The 25 A, 400 V feed lead of an office distribution board plugs into this five-pole housing, held in a 2 mm end plate by a window 52.4 mm wide that runs from 6.2 mm below the contact row to 8.1 mm above it. Inward from the plate's outer face, blades of 4.2 × 1 mm at 10 mm pitch begin at 3.5 mm (earth at 0.5 mm), and their clamps, 8.5 × 7.7 mm, fill 14.6 to 29 mm and are loaded from behind; a back, a 0.8 mm plate with a barbed plug of 9.2 × 7.9 mm for each pole, shuts the housing from 29 to 33 mm; a latch 13.4 mm wide rests 5 mm above the row on two legs 12.1 mm in, and lifts 1 mm. The lead's 6.4 mm towers, keyed on top and grooved at 45° below, reach 13 mm in and push with up to 100 N, but ungrooved three-pole leads must stay out; 5,000 a year, indoors.

A hard push, live blades and a lead that must not fit shape this housing. It is injection moulded in flame-retardant PA6, without glass, because two snap arms must bend. Each is 1.5 mm thick at its root, free for 11.8 mm and gives 0.8 mm in the window. The window's edge rides up each arm from its root, and strains it most 3.4 mm out, where the arm has given 0.19 mm: 1.5 × 1.5 × 0.19/3.4² = 3.7%. Dry PA6 stands about 4% once, so the housing is conditioned before it is snapped in.

A 54.5 × 16.6 mm flange rests on the plate's outer face. Round the window it bears on about 153 mm², so 100 N press with 0.65 MPa, and the arms only hold against pulling.

The bores are 6.7 mm wide at the mouth, 0.15 mm a side more than the towers. Two ribs in each come within 2 mm of its axis. They enter the feed lead's grooves, but a plain tower of 3.2 mm radius stops at the face.

The line and neutral blades begin 5.5 mm behind the mouth, where a finger can't reach. Walls of 1.2 mm stand between the clamps.

CAD program (CadQuery, mm):

```python
"""Inlet body. A flat-topped shroud round each blade; ribs stand between the outer poles."""

from math import radians, tan
import cadquery as cq

SIDES = (1, -1)
DRAFT = 0.5
PLAY = 0.05  # round a part in its moulded pocket
RIB_T = 1.2
EJECTOR_DEPTH = 0.1
END_T = 2
CONTACT_PITCH = 10
BLOCK_T = 10
BLOCK_RIM = 0.3
INLET_L = 33
BACK_L, ARM_ROOT, CHAMBER_L, BLOCK_L, LATCH_START, SEAT_L = 4, 12, 18.5, 19.2, 20.9, 23.8  # from the rear face
BACK_WINDOW, PROBE_WINDOW = (1.2, 2.6), (16.6, 18.4)  # from the rear face
BLOCK_R, INLET_EJECTORS = 0.3, [(2, 23.8, 1.8), (12, 15, 2.6)]  # the marks' places, from the rear face and the middle, and their diameters
TOWER_D = 6.4
KEY_W = 3
KEY_Z = 3.5
KEY_RIB = 0.8
MATING_PLAY = 0.15
SHROUD_WALL = 0.95
WEB_Z = 2.4
FLANGE_T, FLANGE_RIM, FLANGE_Z, RELEASE_HOLE = 2, 2.25, (-7.7, 8.9), (1.3, 2.6)
CUTOUT_RIM = 1.2
CUTOUT_Z = (-6.2, 8.1)
ARM_BARB = 0.8
SNAP_T, ARM_Z, FLANK_Z, STRUT_INSET, STRUT_Z = 1.4, 1.8, 0.6, 2.4, 5.6
LATCH_W = 13.4
LATCH_Z = (BLOCK_T / 2, 6.8)
LATCH_TAB = (0.9, 8)
LATCH_LIFT = 1
LATCH_LEG = (1.4, 1.5)
LATCH_BARB = 0.55
CHAMBER_W, CHAMBER_Z, BACK_PLUG_W, BACK_PLATE_T = 8.8, 4, 9.2, 0.8
OPENING_W = 3
BLADE_T = 1
BLADE_W = 4.2
CODING_ANGLES, CODING_R, CODING_W = (225, 315), 2, 1.2  # of the ribs in the inlet's bores


def about(middle, width):
    return middle - width / 2, middle + width / 2


def wider(span, by):
    return span[0] - by, span[1] + by


def mid(span):
    return (span[0] + span[1]) / 2


def pad(rects, start, end, draft=0, plane="XY"):
    """Extrudes (x0, x1, y0, y1) rectangles from one level of a plane to another; with draft they narrow on the way."""
    sketch = cq.Workplane(plane).workplane(offset=start)
    for x0, x1, y0, y1 in rects:
        sketch = sketch.moveTo(mid((x0, x1)), mid((y0, y1))).rect(x1 - x0, y1 - y0)
    return sketch.extrude(end - start, taper=draft)


def pole_places(poles):
    return [(k - (poles - 1) / 2) * CONTACT_PITCH for k in range(poles)]


def both_sides(corners, start, end, draft=0):
    side = cq.Workplane("XY").workplane(offset=start).polyline(corners).close().extrude(end - start, taper=draft)
    return side.mirror("XZ", union=True)


def flange(poles):
    piece = pad([(*about(0, poles * CONTACT_PITCH + 2 * FLANGE_RIM), *FLANGE_Z)], 0, FLANGE_T, plane="YZ")
    return piece.edges("|X").fillet(1.5)


def keyed(y, grow, start, end):
    """What goes round a socket tower with its key."""
    tower = cq.Workplane("YZ").workplane(offset=start).center(y, 0).circle(TOWER_D / 2 + grow).extrude(end - start)
    return tower.union(pad([(*about(y, KEY_W + 2 * grow), 0, KEY_Z + grow)], start, end, plane="YZ"))


def release_holes(poles):
    half, (width, height) = poles * CONTACT_PITCH / 2, RELEASE_HOLE
    return [(*about(side * (half + width / 2), width), *about(mid((ARM_Z, BLOCK_T / 2)), height)) for side in SIDES]


def latch_slot():
    return (*about(0, LATCH_W + 0.2), LATCH_Z[0] - 0.6, LATCH_Z[1] + LATCH_LIFT)


def connector_frame(poles, length):
    """Contact block and flange, tied by two struts and two flanks. Over each flank an arm springs out behind the end plate."""
    half, top, catch = poles * CONTACT_PITCH / 2, BLOCK_T / 2, -END_T - PLAY
    root, neck, rim = ARM_ROOT - length, BLOCK_L - length, half + BLOCK_RIM
    strut, edge, tip = about(half - STRUT_INSET, RIB_T), half + CUTOUT_RIM - 0.1, half + CUTOUT_RIM + ARM_BARB
    struts = [about(side * (half - STRUT_INSET), RIB_T) for side in SIDES]
    piece = flange(poles)
    for face, crest, window in zip((-top, top), (-STRUT_Z, STRUT_Z), wider(CUTOUT_Z, -0.1)):
        block = (
            cq.Workplane("XY")
            .moveTo(neck, -rim)
            .lineTo(neck, rim)
            .lineTo(-length + BLOCK_R, rim)
            .tangentArcPoint((-length, rim - BLOCK_R), relative=False)
            .lineTo(-length, -rim + BLOCK_R)
            .tangentArcPoint((-length + BLOCK_R, -rim), relative=False)
            .close()
            .extrude(face, taper=DRAFT)
        )
        piece = (
            piece.union(block)
            .union(pad([(neck - 1, 1, *y) for y in struts], 0, crest, DRAFT))
            .union(pad([(-END_T, 1, *y) for y in struts], 0, window, DRAFT))
        )
    flanks = [(root, half - 0.8), (1, half - 0.8), (1, edge), (-5, edge), (root, half + 0.2)]
    piece = piece.union(both_sides(flanks, FLANK_Z, -top, DRAFT))
    # The slit that frees each arm runs out in the block's face
    slit = [(neck, strut[1]), (neck + 1, strut[1]), (neck + 1, tip), (neck, tip)]
    piece = piece.cut(both_sides(slit, top, FLANK_Z))
    arms = [(root, half + 0.2 - SNAP_T), (catch, tip - SNAP_T), (catch, tip), (-5, tip), (root, half + 0.2)]
    piece = piece.union(both_sides(arms, ARM_Z, top))
    relief = [(root, strut[1]), (neck, strut[1]), (neck, strut[1] + 1.2), (root, strut[1] + 0.5)]
    return piece.cut(both_sides(relief, top, top - 0.4))


def latch_seat(length):
    """Two posts between the poles for the latch's legs, and a stop behind its tab."""
    neck, stop = BLOCK_L - length, LATCH_START - LATCH_TAB[0] - PLAY - length
    piece = pad([(neck - 1, SEAT_L - length - 0.2, -CONTACT_PITCH, CONTACT_PITCH)], -WEB_Z, WEB_Z)
    for side in SIDES:
        posts = [(neck - 1, SEAT_L - length, *about(y, LATCH_LEG[1] + 1.9)) for y in about(0, CONTACT_PITCH)]
        piece = piece.union(pad(posts, 0, side * BLOCK_T / 2, DRAFT))
    return piece.union(pad([(neck - 0.5, stop, *about(0, LATCH_TAB[1]))], 0, BLOCK_T / 2 + 0.8, DRAFT))


def leg_slots(length):
    """Longer below, which leaves a ledge for the barbs of the latch's legs."""
    start, end = BLOCK_L - length, LATCH_START + LATCH_LEG[0] + 0.1 - length
    upper, lower = [
        pad([(start, end + ledge, *about(y, LATCH_LEG[1] + 0.2)) for y in about(0, CONTACT_PITCH)], side * STRUT_Z, 0, DRAFT)
        for side, ledge in zip(SIDES, (0, LATCH_BARB + PLAY))
    ]
    return upper.union(lower)


def chambers(poles, length):
    """One a pole. Their walls run back between the plugs of the back: 7.4 of air and 8 of creepage lie between the poles."""
    places, seat, height = pole_places(poles), BACK_PLUG_W + 2 * PLAY, about(0, 2 * CHAMBER_Z)
    return (
        pad([(*about(0, 2 * places[-1] + seat), *height)], -length, BACK_PLATE_T - length, plane="YZ")
        .union(pad([(*about(y, seat), *height) for y in places], -length, BACK_L - length, plane="YZ"))
        .union(pad([(*about(y, CHAMBER_W), *height) for y in places], BACK_L - length, CHAMBER_L - length, DRAFT, "YZ"))
    )


def connector_hollows(piece, poles, length):
    """Chambers, windows for the back's barbs and for a test probe, and the openings in the flange."""
    windows = [
        (start - length, end - length, *about(y, OPENING_W))
        for y in pole_places(poles)
        for start, end in (BACK_WINDOW, PROBE_WINDOW)
    ]
    return (
        piece.cut(chambers(poles, length))
        .cut(pad(windows, BLOCK_T / 2, CHAMBER_Z - 0.5))
        .cut(leg_slots(length))
        .cut(pad([latch_slot(), *release_holes(poles)], FLANGE_T, 0, plane="YZ"))
    )


def inlet_bore():
    """A keyed bore round a blade. Two coding ribs in each bore pass only the five-pole lead's grooved towers; a three-pole one stops at the face."""
    end = BLOCK_L - INLET_L + 0.5
    depth, radius = FLANGE_T - end, TOWER_D / 2 + MATING_PLAY
    narrowing = depth * tan(radians(DRAFT))
    cone = cq.Solid.makeCone(radius, radius - narrowing, depth, cq.Vector(FLANGE_T, 0, 0), cq.Vector(-1, 0, 0))
    key = pad([(*about(0, KEY_W + 2 * MATING_PLAY), 0, KEY_Z + MATING_PLAY)], FLANGE_T, end, DRAFT, "YZ")
    bore = cq.Workplane(obj=cone).union(key)
    # The ribs thicken inwards as the bore narrows
    rib = pad([(CODING_R - narrowing, TOWER_D, *about(0, CODING_W + 2 * narrowing))], end, FLANGE_T, DRAFT, "YZ")
    for angle in CODING_ANGLES:
        bore = bore.cut(rib.rotate((0, 0, 0), (1, 0, 0), angle))
    return bore


neck, places, grow = BLOCK_L - INLET_L, pole_places(5), MATING_PLAY + SHROUD_WALL + 0.2
ribs = about(0, 3 * CONTACT_PITCH)

piece = connector_frame(5, INLET_L)

# Shrouds and the webs between them
for y in places:
    piece = piece.union(keyed(y, grow, neck - 0.5, 0))
piece = (
    piece.union(pad([(places[0], places[-1], 0, WEB_Z)], neck - 0.5, 0, plane="YZ"))
    .union(pad([(*about(0, 5 * CONTACT_PITCH), -WEB_Z, FLANK_Z)], neck - 0.5, 0, plane="YZ"))
    .union(pad([(neck - 0.5, 1, *about(y, RIB_T)) for y in ribs], WEB_Z, KEY_Z + grow))
    .union(pad([(*about(x, KEY_RIB), *about(ribs[1], 6)) for x in (-7.5, -4.5)], WEB_Z, KEY_Z + grow))
    .union(latch_seat(INLET_L))
)

piece = connector_hollows(piece, 5, INLET_L)
piece = piece.cut(pad([(*about(y, BLADE_W + 0.2), *about(0, BLADE_T + 0.2)) for y in places], neck - 1, neck + 1, plane="YZ"))

# Keyed bores, and cored slots between them
bore = inlet_bore()
for y in places:
    piece = piece.cut(bore.translate((0, y, 0)))
piece = piece.cut(pad([(*about(y, 1.4), *about(0, WEB_Z)) for y in ribs], FLANGE_T, -6, DRAFT, "YZ"))

# Ejector marks
for x, y, d in INLET_EJECTORS:
    marks = (
        cq.Workplane("XY")
        .workplane(offset=BLOCK_T / 2)
        .pushPoints([(x - INLET_L, side * y) for side in SIDES])
        .circle(d / 2)
        .extrude(-EJECTOR_DEPTH)
    )
    piece = piece.cut(marks)

result = piece
```
